- Frames the servo opening in the underside of a drone's right tail panel and holds the cover that carries the servo.
- Datum: centre of the cover, on the panel's chord plane; distances outboard, aft and up.
- Inner faces of the skins: about 10.5 mm above and below, closing to 8.8 mm at 33 mm forward.
- Cover: 62 mm along the span × 56 mm, corners 4 mm, seated 8 mm below the chord plane. It has four 2.2 mm tapping screws at ±26.5 and ±19 mm, reaching 8 mm past the seat.
- The servo passes through with it: from 19.5 mm inboard to 16.5 mm outboard, and ±25.5 mm fore and aft. The cover's wall that holds the servo reaches ±27 mm fore and aft.
- A 10 mm spar tube lies 32 mm forward, on the chord plane.
- A rib face stands 36 mm outboard.
- The servo's lead goes aft, 14.5 mm inboard of the centre.
- The pushrod pulls 81 N fore and aft, 26 mm below the chord plane and 20 mm outboard.
- 100 a year.

The pull of 81 N acts 18 mm below the cover's seat: 1.46 N·m, which over the 38 mm between screw rows is 19 N of pull in each screw. Sideways the screws share the 81 N and, as the rod runs 20 mm outboard, a twist of 1.62 N·m: at most 31 N on one. Thread cut into nylon holds both, so four 8 mm bosses, 9.5 mm deep with 1.8 mm pilots, need no inserts.

The frame is printed in PA12 powder, since it must follow the skin's curve and step round the spar. It measures 72 × 66 mm and is bonded to the skins and the rib. A clear opening of 44 × 57 mm between the bosses passes the servo. The ledges that back the cover's ends are 4.5 mm thick, and the recess leaves 0.5 mm round the cover.

The forward 6 mm are kept lower, passing 0.5 mm under the spar. Aft, a web at least 4.5 mm thick joins both skins, making up for the cut-out. A 7 mm hole in it lets the lead through.

The part in build123d (millimetres):

```python
"""Right ruddervator servo frame.

x points outboard, y aft and z up. The origin is on the panel's trailing edge; the cover's centre, the brief's datum, lies at (-213, -131, 0).
"""

import math
from build123d import *

BOND = 0.1  # glue line under a formed shell
PARTING = 0.08  # each half shell stands so far off its parting plane
CREST = 0.32
SKIN = 1
WEDGE, EDGE = 62, 0.8  # the last 62 of every section are flat; half thickness of the trailing edge
WEDGE_HALF = 8
HINGE = 52
ROD = 70
TAIL_CHORD = 190
TAIL_HALF = 11.5
TAIL_SPAR_D = 10
RUDDER_ROD_X = -193
UP = (Align.CENTER, Align.CENTER, Align.MIN)
DOWN = (Align.CENTER, Align.CENTER, Align.MAX)


def corners(x, y):
    return [(-x, -y), (x, -y), (x, y), (-x, y)]


FOIL_POINTS = {0: 0, 0.15: 2, 0.3: 4.5, 0.45: 8, 0.6: 12.5, 0.75: 18, 0.9: 25, 1.1: 37, 1.3: 53, 1.5: 69, 1.75: 89, 2: 109}  # t: run of the spline


def foil_side(length, high, angle, wall=0):
    """One side of an aerofoil as (y, z), wall under the outside: a NACA four-digit nose, a fair curve, then the flat wedge."""
    crest, slope, side = length * (CREST - 1), math.tan(math.radians(angle)), math.copysign(1, high)

    def point(t):
        if t <= 1:
            s = 0.3 * t * t
            return Vector(-length + length * CREST * t * t, abs(high) * (2.969 * 0.3 ** 0.5 * t - 1.26 * s - 3.516 * s ** 2 + 2.843 * s ** 3 - 1.015 * s ** 4))
        t, run = t - 1, -WEDGE - crest
        return Vector(crest + run * t, abs(high) + (EDGE + WEDGE * slope - abs(high)) * t * t * (3 - 2 * t) + run * slope * t * t * (1 - t))

    points = []
    for t in FOIL_POINTS:
        along = (point(t + 0.0001) - point(t - 0.0001)).normalized()
        points.append(point(t) + Vector(along.Y, -along.X) * wall if t else Vector(-length + wall, 0))
    edge = EDGE - wall * math.hypot(1, slope)
    return [(p.X, side * p.Y) for p in points] + [(min(0, edge / slope), side * max(0, edge))]


def tail_side(side, wall=0):
    return foil_side(TAIL_CHORD, side * TAIL_HALF, WEDGE_HALF, wall)


def foil_edges(x, side):
    """The curve and the flat of one side, in the plane at x."""
    points = [Vector(x, y, z) for y, z in side]
    return [Edge.make_spline(points[:-1], parameters=list(FOIL_POINTS.values())[1 - len(points):]), Edge.make_line(points[-2], points[-1])]


def foil_wire(x, one, other, via=()):
    """The outline between two sides, closed at the nose and at the trailing edge."""
    ends = [one[-1], *via, other[-1]]
    joints = [(a, b) for a, b in [(one[0], other[0]), *zip(ends, ends[1:])] if math.dist(a, b) > 1e-6]
    return Wire(foil_edges(x, one) + foil_edges(x, other) + [Edge.make_line((x, *a), (x, *b)) for a, b in joints])


def cut_short(side, y, nose=0):
    """A side whose flat ends at y, without its first points."""
    (y0, z0), (y1, z1) = side[-2:]
    return side[nose:-1] + [(y, z0 + (z1 - z0) * (y - y0) / (y1 - y0))]


def core_wire(x, sides, wall=SKIN + BOND - PARTING, end=-18):
    """What fits between two skins; sides(side, wall) gives the aerofoil."""
    return foil_wire(x, *[cut_short(sides(side, wall), end, 3 * (wall > 1.5)) for side in (1, -1)])


ALONG_Y = Rot(-90, 0, 0)
RUDDER_SERVO = (-HINGE - ROD, 0)
BALL = 7
ARM_TOP = 6
SERVO = (15, 36, 30)
BAY_MIDDLE, BAY_COVER, BAY_FRAME, BAY_SCREWS = (-20, -9), (62, 56), (72, 66), (26.5, 19)  # a servo's bay, from its pushrod and axis
BAY_GAP = 0.5


def bay_plan(x, y, grow=0):
    """The cover of the servo whose pushrod lies at x and whose axis lies at y."""
    with BuildSketch() as plan:
        with Locations((x + BAY_MIDDLE[0], y + BAY_MIDDLE[1])):
            RectangleRounded(BAY_COVER[0] + 2 * grow, BAY_COVER[1] + 2 * grow, 4 + grow)
    return plan.sketch


def bay_place(x, servo):
    """The middle of the face on which a servo's cover is screwed."""
    return Pos(x + BAY_MIDDLE[0], servo[0] + BAY_MIDDLE[1], servo[1] - SERVO[0] / 2 - 0.5)


def servo_frame(x, servo, sides_at, spar_foot, away):  # bonded round the cover's opening
    """It passes under the spar; on the side away from it (1: aft) a web joins both skins."""
    place, (length, width) = bay_place(x, servo), BAY_FRAME
    with BuildPart() as frame:
        with Locations((place.position.X, place.position.Y, spar_foot - 0.5)):
            Box(length, width, 20, align=DOWN)
        with Locations(place * Pos(0, away * 3, 4.5)):
            Box(length, width - 6, 20, align=DOWN)
        with Locations(place * Pos(0, away * (width + BAY_COVER[1]) / 4, 0)):
            Box(length, (width - BAY_COVER[1]) / 2, 60)
        with Locations(Pos(x - BALL / 2 - ARM_TOP - SERVO[2] + 5, *servo) * ALONG_Y):
            Cylinder(3.5, width, align=UP if away > 0 else DOWN, mode=Mode.SUBTRACT)
        with Locations(place), Locations(*corners(*BAY_SCREWS)):
            Cylinder(4, 9.5, align=UP)
            Cylinder(0.9, 9.5, align=UP, mode=Mode.SUBTRACT)
        add(Solid.make_loft([core_wire(end, sides_at(end)) for end in (x - length, x + length)], ruled=True), mode=Mode.INTERSECT)
        extrude(Pos(0, 0, place.position.Z) * bay_plan(x, servo[0], BAY_GAP), -20, mode=Mode.SUBTRACT)
        with Locations(place):
            Box(2 * BAY_SCREWS[0] - 9, BAY_COVER[1] + 2 * BAY_GAP, 40, mode=Mode.SUBTRACT)
    return frame.part


RUDDER_BAY = (RUDDER_ROD_X, RUDDER_SERVO, lambda x: tail_side)

result = servo_frame(*RUDDER_BAY, -TAIL_SPAR_D / 2, 1)
```
